- The cover closes the rear of a servo motor over its encoder and carries two cable connectors. Datum: the joint with the housing, on the shaft's axis.
- Housing: spigot 130.96 mm across and 5 mm long, with an O-ring; M4 threads at (±65, ±29).
- Encoder: 50 mm across, ending 35.4 mm behind the joint, with a loop of leads round it.
- Connectors: side by side on top, 21 mm either side of the axis and 17 mm behind the joint. Bases 28 mm square, each sealed by an O-ring and held by four M3 screws on a 22.6 mm square. Their plugs, up to 24 × 15 × 8 mm, drop through from outside.
- Loads: hand force while the connectors are turned, and cable pull.
- Dry, dusty air; the cover comes off for service.
- Room: 160 mm wide, 60 mm behind the joint.
- 5,000 a year.

Only the middle of this cover has to be deep. The encoder ends 35.4 mm behind the joint, so a dish 78 mm across rises to 41 mm there, while the rest stops at 33. The floor is 3 mm thick.

I die-cast it in A380, with one slide for the connector pad. The pad is then milled flat at 72.5 mm above the axis, because two O-rings seal on it. Two tapered holes, about 19 mm at their narrowest, let the plugs through. The eight M3 holes are blind, so they open no path for dust.

The 131 mm bore is turned together with the joint face and has a long lead-in chamfer for the housing's O-ring. The four M4 heads sit in wells 10 mm deep, which keeps the screws to 30 mm. All four corners are sloped, and the lower slopes run into the bottom in a large radius. Small cored pockets thin the corners of the pad.

The part in build123d (millimetres):

```python
"""Rear cover. z runs rearward along the shaft's axis from the motor's mounting face, so the joint with the housing lies at z = 133; y is up."""

from functools import cache
from math import radians, tan
from build123d import *

FRAME = 143.5
HALF = FRAME / 2
STOCK = 0.5  # machining stock on the die castings
LEAD_IN, SEAL_LEAD = 0.5, 1.2  # chamfers; their length where an O-ring passes
DRAFT_OUT = 1
COVER_Z = 133
COVER_SPIGOT_D = 131
COVER_END, COVER_WALL = 166, 3
DISH_D, DISH_END = 78, 174
PAD_HALF, PAD_Y = 37.5, 72.5
SLOPE, EAR_Y, EAR_LEAN, CREASE_Y = 102, 36, 1.3, 22  # the sloped corners lie on x + y = SLOPE
COVER_SCREWS = [(i * 65, j * 29) for i in (1, -1) for j in (1, -1)]
COVER_SCREW_Z, COVER_BORE_END, PAD_TAPPED = 156, 138.2, (5.8, 6.6)
LEAD_HOLE, PAD_DIMPLE = 18, (33.6, 61.2)
PAD_CORES = [((34.5, 60.8), 9), ((27.5, 66.5), 6.5)]  # place and depth; 2 of wall stays to the lead holes
SWIVEL_X, SWIVEL_Z = 21, 150
BASE_PITCH = 22.6
CLEARANCE = {3: 3.4, 4: 4.5, 5: 5.5}
TAP_DRILL = {3: 2.5, 4: 3.3, 5: 4.2, 10: 8.5}
TAPPED = {3: (6.5, 7.5), 4: (8.5, 10), 5: (12, 14.5)}
UPRIGHT = (Align.CENTER, Align.CENTER, Align.MIN)


def lean(depth, angle):
    """How far a drafted wall leans over its depth."""
    return depth * tan(radians(angle))


def outline(corners, plane=Plane.XY):
    """A closed sketch through (u, v) or (u, v, corner radius)."""
    with BuildSketch() as sketch:
        Polygon(*[c[:2] for c in corners], align=None)
        for u, v, radius in (c for c in corners if len(c) == 3):
            fillet(sketch.vertices().sort_by_distance((u, v, 0))[0], radius)
    return plane * sketch.sketch


def section(corners):
    """Half a section through the axis, from (radius, z) corners."""
    return outline(corners, Plane.XZ)


def both_sides(corners):
    """Corners on the +x side, followed by their mirror images."""
    return corners + [(-c[0], *c[1:]) for c in reversed(corners)]


def above_and_below(corners):
    """Corners on the +y side, preceded by their mirror images."""
    return [(c[0], -c[1], *c[2:]) for c in reversed(corners)] + corners


def tapped_hole(size, depths=None):
    """A blind tapped hole from z = 0 along +z, the thread at its major diameter."""
    thread, drilled = depths or TAPPED[size]
    core = TAP_DRILL[size] / 2
    with BuildPart() as hole:
        revolve(section([(0, 0), (size / 2, 0), (size / 2, thread), (core, thread), (core, drilled), (0, drilled + 0.6 * core)]), Axis.Z)
    return hole.part


def facing_forward(points, z):
    return [Location((x, y, z), (180, 0, 0)) for x, y in points]


BASE_SCREWS = [(i * BASE_PITCH / 2, j * BASE_PITCH / 2) for i in (1, -1) for j in (1, -1)]
PAD_SCREWS = [(side * SWIVEL_X + u, SWIVEL_Z + v) for side in (1, -1) for u, v in BASE_SCREWS]


def lead_hole_cores():
    """The two tapered holes under the connectors."""
    with BuildPart() as cores:
        with Locations(*[Location((x, PAD_Y + STOCK, SWIVEL_Z), (90, 0, 0)) for x in (SWIVEL_X, -SWIVEL_X)]):
            Cone(LEAD_HOLE / 2 + 1.2, LEAD_HOLE / 2 + 0.4, 22, align=UPRIGHT)
    return cores.part


def cover_room():
    """The hollow of the cover, which holds the encoder and the leads."""
    bore, dish, floor = COVER_SPIGOT_D / 2 - 0.4, DISH_D / 2 - COVER_WALL, COVER_END - COVER_WALL
    with BuildPart() as room:
        revolve(section([(0, COVER_Z - STOCK), (bore, COVER_Z - STOCK), (bore - lean(floor - COVER_Z, 1.7), floor, 1.5), (dish + 1, floor, 3),
                         (dish - 2, DISH_END - COVER_WALL, 2), (0, DISH_END - COVER_WALL)]), Axis.Z)
    return room.part


@cache
def cover_casting():
    """The rear cover as it leaves the die."""
    front, top = COVER_Z - STOCK, PAD_Y + STOCK
    ear = above_and_below([(HALF - 0.3, CREASE_Y), (HALF - EAR_LEAN, EAR_Y + 1, 4.5), (SLOPE - EAR_Y - 2, EAR_Y + 2, 3)])
    with BuildPart() as casting:
        extrude(outline(both_sides([(SLOPE - HALF, -HALF, 50), *ear, (PAD_HALF, SLOPE - PAD_HALF, 1.5), (PAD_HALF, top + 3)]), Plane.XY.offset(front)),
                amount=COVER_END - front, dir=(0, 0, 1), taper=DRAFT_OUT)
        fillet(casting.edges().group_by(Axis.Z)[-1], 1.5)
        split(bisect_by=Plane.XZ.offset(-top))
        revolve(section([(0, COVER_END - 0.5), (DISH_D / 2 + 3, COVER_END - 0.5), (DISH_D / 2, COVER_END + 0.4, 2), (DISH_D / 2 - 3, DISH_END, 4), (0, DISH_END)]), Axis.Z)
        add(cover_room(), mode=Mode.SUBTRACT)
        add(lead_hole_cores(), mode=Mode.SUBTRACT)
        with Locations(*[(x, y, COVER_SCREW_Z) for x, y in COVER_SCREWS]):  # wells for the screw heads
            Cone(3.75, 4.25, COVER_END - COVER_SCREW_Z, align=UPRIGHT, mode=Mode.SUBTRACT)
        with Locations(*[(x, y, front) for x, y in COVER_SCREWS]):  # cored screw holes
            Cone(3.1, CLEARANCE[4] / 2 + 0.1, COVER_SCREW_Z - front, align=UPRIGHT, mode=Mode.SUBTRACT)
        for place, depth in PAD_CORES:  # the corners of the pad are cored
            with Locations(*[(x, y, front) for x, y in both_sides([place])]):
                Cone(2, 1.5, depth, align=UPRIGHT, mode=Mode.SUBTRACT)
        with Locations(*facing_forward(both_sides([PAD_DIMPLE]), COVER_END)):
            Cone(2.6, 2, 11, align=UPRIGHT, mode=Mode.SUBTRACT)
    return casting.part


bore = COVER_SPIGOT_D / 2
with BuildPart() as cover:
    add(cover_casting())
    revolve(section([(0, 0), (FRAME, 0), (FRAME, COVER_Z), (bore + LEAD_IN, COVER_Z), (bore, COVER_Z + SEAL_LEAD), (bore, COVER_BORE_END), (bore - 1, COVER_BORE_END + 1), (0, COVER_BORE_END + 1)]),
            Axis.Z, mode=Mode.SUBTRACT)  # joint face and spigot bore
    split(bisect_by=Plane.XZ.offset(-PAD_Y))  # connector pad
    with Locations(*[Location((x, PAD_Y, z), (90, 0, 0)) for x, z in PAD_SCREWS]):
        add(tapped_hole(3, PAD_TAPPED), mode=Mode.SUBTRACT)

result = cover.part
```
